Heights are from the top of the mast's foot plate, widths from the mast's middle.
- Job: closes the rear of a welded box mast that carries a climbing hoist.
- Side plates: inner faces at ±130 mm. The back stands on the foot plate.
- A folding upper section turns on a hinge above; its lowest edge passes over the back at 1,075 mm.
- Inside, 224 mm ahead of the back, a web holds a gear rack by four M10 hexagon screws on the middle line, at 532, 712, 872 and 1,032 mm. A socket wrench must reach them from behind.
- Two cylinder lugs meet the inner face 13 to 25 mm each side of the middle, from 550 to 610 mm high. They bring up to 22.6 kN, nearly upright, shared with the web.
- Two 10 mm hoses and three thin leads enter near the foot.
- Spray runs down inside the mast.
- 30 a year.

This plate ties the two sides into a box and takes part of the cylinder's force, yet has to let in a wrench and hoses and let out water. A 10 mm S355 plate, 260 × 1,055 mm, does it; the laser cuts every opening in one setting, and the edges weld to the sides and foot.

The top stops 20 mm below the folding section. Three wrench holes are 40 mm. The uppermost is only 24 mm, because its centre lies 23 mm from the top edge and a 40 mm hole would leave a 3 mm strip.

The hoses pass a 120 × 120 mm window with 25 mm corners. Its sill is 20 mm above the foot, so water would stand below it. Two half-round notches of 15 mm radius in the bottom edge, 90 mm each side of the middle, drain the mast.

The model, in build123d:

```python
"""Mast back. z counts from the ground: the top of the mast's foot plate, the brief's zero, is at z = 350."""

import math
from build123d import *

def span(x0, x1, y0, y1, r=0):
    return [(x0, y0, r), (x1, y0, r), (x1, y1, r), (x0, y1, r)]


def grid(xs, ys):
    return [(x, y) for x in xs for y in ys]


def both(value, middle=0):
    return (middle - value, middle + value)


BED_TOP = 330
MAST_IN = 130
MAST_T = 10
MAST_TOP = 1442
FOOT_T = 20
MAST_LOW = BED_TOP + FOOT_T
MAST_DRAIN, MAST_DRAINS = 30, grid(both(90), [MAST_LOW])  # half-round notches in the back, where it stands on the foot
MAST_RACK_SCREWS = (60, 220, 380, 560)


class Outline(BaseSketchObject):
    """A closed outline through corners (x, y); a third number rounds the corner, or chamfers it if negative."""

    def __init__(self, *corners, mode=Mode.ADD):
        spots, edges, ends = [Vector(*c[:2]) for c in corners], [], []
        for k, (spot, corner) in enumerate(zip(spots, corners)):
            size = corner[2] if len(corner) > 2 else 0
            back, on = ((spots[n] - spot).normalized() for n in (k - 1, (k + 1) % len(spots)))
            cut = size / math.tan(math.radians(back.get_angle(on)) / 2) if size > 0 else -size
            a, b = spot + back * cut, spot + on * cut
            ends.append((a, b))
            if size:
                edges.append(Edge.make_tangent_arc(a, -back, b) if size > 0 else Edge.make_line(a, b))
        edges += [Edge.make_line(p[1], q[0]) for p, q in zip(ends, ends[1:] + ends[:1]) if (p[1] - q[0]).length > 1e-6]
        face = Face(Wire(edges))
        super().__init__(face if face.normal_at().Z > 0 else -face, mode=mode)


def discs(d, points, mode=Mode.ADD):
    with Locations(*points):
        Circle(d / 2, mode=mode)


def holes(d, points):
    discs(d, points, Mode.SUBTRACT)


def window(*corners):
    Outline(*corners, mode=Mode.SUBTRACT)


with BuildPart() as p:
    with BuildSketch(Plane.YZ):
        Outline(*span(*both(MAST_IN), MAST_LOW, MAST_TOP - 37))
        holes(40, [(0, MAST_TOP - s) for s in MAST_RACK_SCREWS[1:]])  # to the rack's screws
        holes(24, [(0, MAST_TOP - MAST_RACK_SCREWS[0])])
        window(*span(-60, 60, MAST_LOW + 20, MAST_LOW + 140, 25))  # hoses
        holes(MAST_DRAIN, MAST_DRAINS)
    extrude(amount=-MAST_T)

result = p.part
```
